Three motors in each robot arm drive their joints by toothed belt, and all three take this pulley: 1,200 a year.

All distances are from the shaft's shoulder, which is 20 mm across. The shaft is 14 mm in diameter and ends at 13.2 mm, with an M5 thread in its end. Its 5 mm key is 12 mm long, reaches to the shaft's end and stands 2 mm proud. The retaining washer is 18 mm across and 1.2 mm thick; the button head on it is 2.75 mm high.

The belt is HTD 5M, 9 mm wide, and runs from 6.5 to 15.5 mm. The ratio needs 26 teeth. The belt's other pulley stops it from wandering outward; yours must stop it toward the motor.

A well 26 mm across surrounds the first 0.5 mm of the shaft. The motor plate has an opening 50.3 mm across round the shaft; its face lies at 3 mm, and a cover at 19 mm. Peak torque is 5.5 N m and top speed 5,000 rpm, in a closed, dry housing.

Between the plate at 3 mm and the cover at 19 mm there is little length, so the pulley is stepped at both ends. A boss 24 mm across and 4.5 mm long reaches back through the plate to the shoulder. The rim then starts at 4.5 mm, 1.5 mm clear of the plate, and ends at 17.5 mm.

Washer and screw head need 3.95 mm. On the outer face they would reach 21.5 mm and hit the cover, so they sit in a recess 19 mm across and 4 mm deep. The washer clamps 13.5 mm of hub, 0.3 mm more than the shaft's length, and so bears on the pulley and not on the shaft.

The 26 grooves are 11.5 mm long for the 9 mm belt. One flange, 46 mm across, stands on the motor side.

The key presses with 5.5 / 0.007 = 790 N on 24 mm², or 33 MPa, which 6061-T6 carries easily. The body is turned and the grooves are milled.

CAD program (FreeCAD, mm):

```python
"""Large motor pulley. z = 0 is the rim's face toward the motor, 4.5 mm from the shaft's shoulder; +z points away from the motor."""

import math
import FreeCAD as App
import Part
from FreeCAD import Vector

LEAD = 0.3

# a keyed shaft end: its wheel is clamped over grip, between collar and end washer
SHAFT = 14
BOSS = 4.5
BOSS_D = 24
GRIP = 13.5
KEY = 5
KEY_DEPTH = 2.3
END_WASHER = 18

# HTD grooves, ISO 13050
PITCH = 5
PITCH_LINE = 0.57
GROOVE_R = 1.56
DEPTH = 2.16
TIP_R = 0.5
PULLEY_W = 13
FLANGE = 1.5
RIM = 2.5
GROOVE_FLARE = 7
TEETH = 26

ORIGIN = Vector(0, 0, 0)
UP = Vector(0, 0, 1)


def polar(r, angle):
    """The point so far along a ray from the centre."""
    a = math.radians(angle)
    return Vector(r * math.cos(a), r * math.sin(a), 0)


def arc(a, b, c):
    return Part.Arc(a, b, c).toShape()


def groove_side(r):
    """One side of the groove that lies along +x: both ends of the flank, the middle of the tip arc, and its end."""
    root = Vector(r - DEPTH + GROOVE_R, 0, 0)
    along, square = polar(1, GROOVE_FLARE), polar(1, GROOVE_FLARE + 90)
    foot = root + square * (GROOVE_R + TIP_R)
    tip = foot + along * (math.sqrt((r - TIP_R) ** 2 - foot.dot(square) ** 2) - foot.dot(along))
    outward = tip * (1 / tip.Length)
    middle = outward - square
    return [root + square * GROOVE_R, tip - square * TIP_R, tip + middle * (TIP_R / middle.Length), outward * r]


def toothed_outline(r):
    upper = groove_side(r)
    lower = [Vector(v.x, -v.y, 0) for v in upper]
    step = 360 / TEETH
    next_land_end = polar(r, step - math.degrees(math.atan2(upper[3].y, upper[3].x)))
    pitch = [
        arc(lower[3], lower[2], lower[1]),
        Part.LineSegment(lower[1], lower[0]).toShape(),
        arc(lower[0], Vector(r - DEPTH, 0, 0), upper[0]),
        Part.LineSegment(upper[0], upper[1]).toShape(),
        arc(upper[1], upper[2], upper[3]),
        arc(upper[3], polar(r, step / 2), next_land_end),
    ]
    edges = [edge.rotated(ORIGIN, UP, step * k) for k in range(TEETH) for edge in pitch]
    return Part.Face(Part.Wire(edges))


r = TEETH * PITCH / (2 * math.pi) - PITCH_LINE
rim = round(r + RIM)
bore = SHAFT / 2
recess, floor = END_WASHER / 2 + 0.5, GRIP - BOSS
toothed_w = PULLEY_W - FLANGE

# Toothed part, with its outer end chamfered
teeth = toothed_outline(r).extrude(Vector(0, 0, toothed_w))
teeth = teeth.common(Part.makeCone(r - LEAD + toothed_w, r - LEAD, toothed_w))
teeth.translate(Vector(0, 0, FLANGE))

# Flange and boss
flange = Part.makeCylinder(rim, FLANGE)
boss = Part.makeCylinder(BOSS_D / 2, BOSS, Vector(0, 0, -BOSS))
wheel = flange.multiFuse([boss, teeth]).removeSplitter()

# Bore, its chamfer, and the recess of the end washer
wheel = wheel.cut(Part.makeCylinder(bore, BOSS + PULLEY_W + 1, Vector(0, 0, -BOSS - 0.5)))
wheel = wheel.cut(Part.makeCone(bore + LEAD, bore, LEAD, Vector(0, 0, -BOSS)))
wheel = wheel.cut(Part.makeCylinder(recess, PULLEY_W - floor + 1, Vector(0, 0, floor)))

# Keyway
reach = bore + KEY_DEPTH
wheel = wheel.cut(Part.makeBox(reach, KEY, BOSS + PULLEY_W + 2, Vector(0, -KEY / 2, -BOSS - 1)))

result = wheel.removeSplitter()
Part.show(result)
```
